Design the face of a small indoor instrument: it shuts the front against dust, frames the display and gives the user four keys.

From the centre of the plastic housing's face, x to the right, the flat area is 66 x 34 mm; a recess will be cut to bring your part level with it. A clear pane, 28 mm square, lies under your part at x = -8, and its middle 24 mm must stay visible. You also hold the pane in. Four switch tips, 2.5 mm across, stand 0.07 mm above the housing's face at x = 12 and 22.5, y = 8 and -1.5. Each clicks after 0.25 mm at 1.8 N. Around them the recess's floor is hollowed a further 0.6 mm deep over 19.5 x 21.5 mm, centred at (17.25, 3.25). A key may take 4 N in all. Yearly need: 2,000.

One flexible sheet can be face, frame and keys at once. I choose polycarbonate film, 0.28 mm thick with its adhesive, because it forms easily. Polyester would stand more presses, but these keys are seldom used.

The outline is 58 x 32 mm with 3 mm corners. The window is 24 mm square, so a 2 mm rim sticks to the pane all round and holds it in.

Each key is an oval of 7 x 4.8 mm, raised 0.4 mm. Its underside, where the film is bare and 0.25 mm thick, then stands 0.08 mm above the switch tip, so the switch isn't held down at rest, and a press moves the film 0.33 mm. The flanks are 1.1 mm wide, a gentle slope for the film to form. They leave a flat top 2.6 mm across its narrow way, just enough for the tip. The back is bare of adhesive under the keys. I expect the film to add about 1.7 N, 3.5 N in all, which needs testing.

The keys are formed over a plate first; window and outline are then die-cut in register with them.

The part in FreeCAD (millimetres):

```python
"""Overlay. Embossed film, stuck to the housing and to the pane's rim; its keys flex onto the switches.

z = 0 is the film's back, 0.28 below the housing's face.
"""

import FreeCAD as App
import Part
from FreeCAD import Vector

OVERLAY_L, OVERLAY_W, OVERLAY_R, OVERLAY_T = 58, 32, 3, 0.28  # 0.25 film with its adhesive, which is drawn under the keys too
VIEW_X, VIEW_W, VIEW_R = -8, 24, 1
KEYPAD_X, KEYPAD_Y, KEY_PITCH_X, KEY_PITCH_Y = 17.25, 3.25, 10.5, 9.5
KEYS = [(KEYPAD_X + u * KEY_PITCH_X / 2, KEYPAD_Y + v * KEY_PITCH_Y / 2) for v in (1, -1) for u in (-1, 1)]
KEY_L, KEY_W, KEY_PROUD, KEY_FLANK = 7, 4.8, 0.4, 1.1


def key_pillows():
    """The four embossed keys, standing on z = 0."""
    pillows = []
    for x, y in KEYS:
        sections = []
        for rise, inset in ((0, 0), (KEY_PROUD, KEY_FLANK)):
            ellipse = Part.Ellipse(Vector(x, y, rise), KEY_L / 2 - inset, KEY_W / 2 - inset)
            sections.append(Part.Wire([ellipse.toShape()]))
        pillows.append(Part.makeLoft(sections, True, False))
    return pillows


def rounded_plate(x, length, width, radius):
    """A plate as thick as the film, centred on (x, 0), with rounded corners."""
    plate = Part.makeBox(length, width, OVERLAY_T, Vector(x - length / 2, -width / 2, 0))
    corners = [e for e in plate.Edges if e.BoundBox.ZLength > OVERLAY_T / 2]
    return plate.makeFillet(radius, corners)


pillows = key_pillows()
overlay = rounded_plate(0, OVERLAY_L, OVERLAY_W, OVERLAY_R)
overlay = overlay.cut(rounded_plate(VIEW_X, VIEW_W, VIEW_W, VIEW_R))  # the pane shuts this window from below
overlay = overlay.multiFuse([p.translated(Vector(0, 0, OVERLAY_T)) for p in pillows]).removeSplitter()
for pillow in pillows:
    overlay = overlay.cut(pillow)

result = overlay
Part.show(result)
```
